An M12 threaded stay sticks out from the side plate of a hand chain hoist and carries two sheet covers, which this part holds apart. The covers' facing surfaces are 55.5 mm apart, both are soft deep-drawing steel with 12.6 mm holes, and the outer one is flat for only 9 mm round the stay's axis before it curves into its skirt. A nut outside the outer cover is tightened to 30 N·m and its whole clamping force passes through the part, outdoors in all weather; with three stays to a hoist, 9,000 are needed a year.

This is a spacer in compression, so a piece of steel tube cut square to 55.5 mm is enough. It is S355, zinc plated because rain reaches it.

The nut's force is about 30 / (0.2 × 0.012) = 12.5 kN. A tube of 18 mm outside and 13 mm inside has 122 mm² of end face, which gives 103 MPa in the tube and on the covers. The covers decide the wall: with 1.5 mm instead of 2.5 mm round the same bore, the end face would be 68 mm² and the pressure 183 MPa, at which soft drawing sheet can yield and the nut lose its tension.

The bore is 1 mm wider than the thread, so the sleeve slips over it, and the outside ends where the outer cover's flat does.

The model, in build123d:

```python
"""Stay sleeve."""

from build123d import *

INSIDE, PLATE_T = 26, 6
OUTSIDE = INSIDE + PLATE_T
BRAKE_COVER_T = 1
WHEEL_COVER_T = 1.5
WHEEL_COVER_Z = -90


def turned(outline, bore=0):
    """A round piece about z from its outline (r, z)."""
    with BuildPart() as piece:
        with BuildSketch(Plane.XZ):
            Polygon((bore / 2, outline[0][1]), *outline, (bore / 2, outline[-1][1]), align=None)
        revolve()
    return piece.part


SLEEVE_L, SLEEVE_D, SLEEVE_WALL = -OUTSIDE - BRAKE_COVER_T - WHEEL_COVER_Z - WHEEL_COVER_T, 18, 2.5
bore = SLEEVE_D - 2 * SLEEVE_WALL
diameter = SLEEVE_D
z0 = 0
z1 = SLEEVE_L

result = turned([(diameter / 2, z0), (diameter / 2, z1)], bore)
```
